A tractor's ballast tank is filled and emptied from the tail. Design the line that joins the tank to the coupling there, past a fuel cell.

Take the outer face of the tail plate as zero. The tail plate is 8 thick. The tank's wall is 6 thick, and its wet face lies 848 ahead of zero. Both plates are steel, and their holes will be cut to suit you. A weld-on 1 inch coupling, bore 25 and foot 44 across, stands on the tail plate's outer face, on the line's axis.

That axis runs straight, 24 above the hull floor, which is also the tank's floor and measures 1,250 by 1,748 there. The fuel cell has a sloping face 29 from the axis. About 1,950 litres should go in within half an hour, and nearly all of it must drain by gravity. Quantity: 25 a year.

Both ends are on one axis, so a straight length of steel pipe does the job with two welds and no hose to perish behind the fuel cell.

Filling 1,950 litres in half an hour means 65 litres a minute. Standard pipe of 33.7 × 3.2 has a bore of 27.3, so the water runs at 1.9 m/s. The bore is a little larger than the coupling's 25, so the pipe is not the narrow place.

At 33.7 outside, it clears the hull floor by 7 mm and the cell's sloping face by 12. The coupling's 44 mm foot covers its end.

The length is 848, so each end finishes flush with a plate's face: the tank's wet side and the outside of the tail. The coupling's narrower bore sets how far the tank drains: its bottom lies 11.5 mm above the tank floor, so roughly 25 litres stay on it.

It is S355, sawn square.

The part in CadQuery (millimetres):

```python
"""Water pipe. It fills and drains the tank from the tail, and lies under the rear cell's chamfer."""

import cadquery as cq

HULL_Y = 1730
TANK_Y = 880
BULKHEAD_T = 6
WATER_D = 33.7
PIPE_T = 3.2


def make_ring(bore, outside, width):
    """A plain ring: a needle bearing, a bush, a shim or a length of pipe."""
    return cq.Workplane("XY").circle(outside / 2).circle(bore / 2).extrude(width)


END_Y = HULL_Y - 8

result = make_ring(WATER_D - 2 * PIPE_T, WATER_D, END_Y - TANK_Y + BULKHEAD_T)
```
